Job: a pad of this kind combs pet hair out of upholstery. Two sit on a drum that rocks 40 degrees either way, and each is cleaned by a fixed-angle strip that rubs on it.

Measured from the drum's axis, angles from the drum's middle line:
- The pad is glued to a cylindrical bed of 18 mm radius, 166.2 mm long. The bed starts at a step at 12.5 degrees and ends at the drum's rim at 102.8 degrees.
- The cleaning strip's face lies at 20 mm radius. With the drum centred it covers 54 to 82 degrees.
- The pad must touch the strip throughout the swing, and cover the strip's full width at the end where it has swung in under it.
- It must lift hair in one direction and release it in the other.
- It gets wet when rinsed.
- Number needed: 600,000 a year.

Lifting one way and releasing the other is what slanted pile does, so the pad is bought nylon pile cloth, with its lean marked before cutting. A steel-rule die suits a flat piece in this number; the cloth takes its curve when pressed into the bed.

The thickness follows from the two radii: 20 − 18 = 2 mm. The length is 166 mm, 0.1 mm short of the bed at each end.

The swing sets the arc. At one end of it the strip covers 14 to 42 degrees of the drum, at the other 94 to 122. The pad runs from 13 to 101 degrees: it covers the whole strip at the first end and still overlaps it by 7 degrees at the second. The strip never drops off the pad, so it never has to climb back over a cut edge.

The corners are rounded to 3.5 mm, because glued cloth starts to peel at a sharp corner.

The model, in CadQuery:

```python
"""Pad."""

import cadquery as cq

BED_R = 18
PAD_L, PAD_T, PAD_ARC, PAD_CORNER = 166, 2, (13, 101), 3.5  # a pad never leaves its strip
length = PAD_L
inner = BED_R
thickness = PAD_T
arc = PAD_ARC
corner = PAD_CORNER

piece = (
    cq.Workplane("XY")
    .moveTo(0, inner + thickness / 2)
    .rect(length, thickness)
    .revolve(arc[1] - arc[0], (0, 0, 0), (1, 0, 0))
    .edges("%LINE and (not |X)")
    .fillet(corner)
    .rotate((0, 0, 0), (1, 0, 0), 90 - arc[1])
)

result = piece
```
